An electronics tray hangs under the deck of a mobile robot on four posts, at the corners of a 168 × 132 mm rectangle. Please design the post. The deck is 5 mm plate and the tray 4 mm; both have 5.5 mm holes at each post.

The tallest unit on the tray stands 24 mm high, and leads need another 12 mm above it. Below, the drive motors' tops lie 47.5 mm under the deck's underside, and two of the posts stand right over them. Tray and units weigh up to 2 kg, and stairs shake them with up to 10 g. The space is dry. We use 200 posts a year.

Length is the real choice. Units and leads need 36 mm; the motors allow 47.5 less the 4 mm tray and a screw head. At 40 mm the tray's underside is 44 mm down. An M5 button head of 2.75 mm then still clears the motors by about 0.75 mm. That is tight, so the ends are faced to length.

Each post carries a quarter of 2 kg at 10 g, about 50 N. Sideways on 40 mm that is 2 N m, or 12 MPa in a 12 mm round. Aluminium 6061 is ample.

The post is cut from 12 mm bar, faced, and tapped M5 at both ends, 12 mm deep. The two holes leave about 10 mm of solid metal between them, so water at a deck screw cannot run through. Both ends are alike, so it cannot go in the wrong way up.

The part in CadQuery (millimetres):

```python
"""Tray post."""

import cadquery as cq

LEAD_IN = 0.5
PITCH = 0.8  # ISO metric, M5

POST_D = 12
POST_L = 40
TAP_D = 5
TAP_DEPTH = 12

core = TAP_D - PITCH
deep = TAP_DEPTH + 2 * PITCH

# blind tapped hole in the top end, ending in the drill's point
top = POST_L / 2
hole = (
    cq.Workplane("XZ")
    .polyline(
        [
            (0, top),
            (TAP_D / 2, top),
            (TAP_D / 2, top - TAP_DEPTH),
            (core / 2, top - TAP_DEPTH),
            (core / 2, top - deep),
            (0, top - deep - 0.3 * core),
        ]
    )
    .close()
    .revolve(360, (0, 0, 0), (0, 1, 0))
)

post = (
    cq.Workplane("XY")
    .cylinder(POST_L, POST_D / 2)
    .edges("%CIRCLE")
    .chamfer(LEAD_IN)
    .cut(hole)
    .cut(hole.mirror("XY"))
)

result = post
```
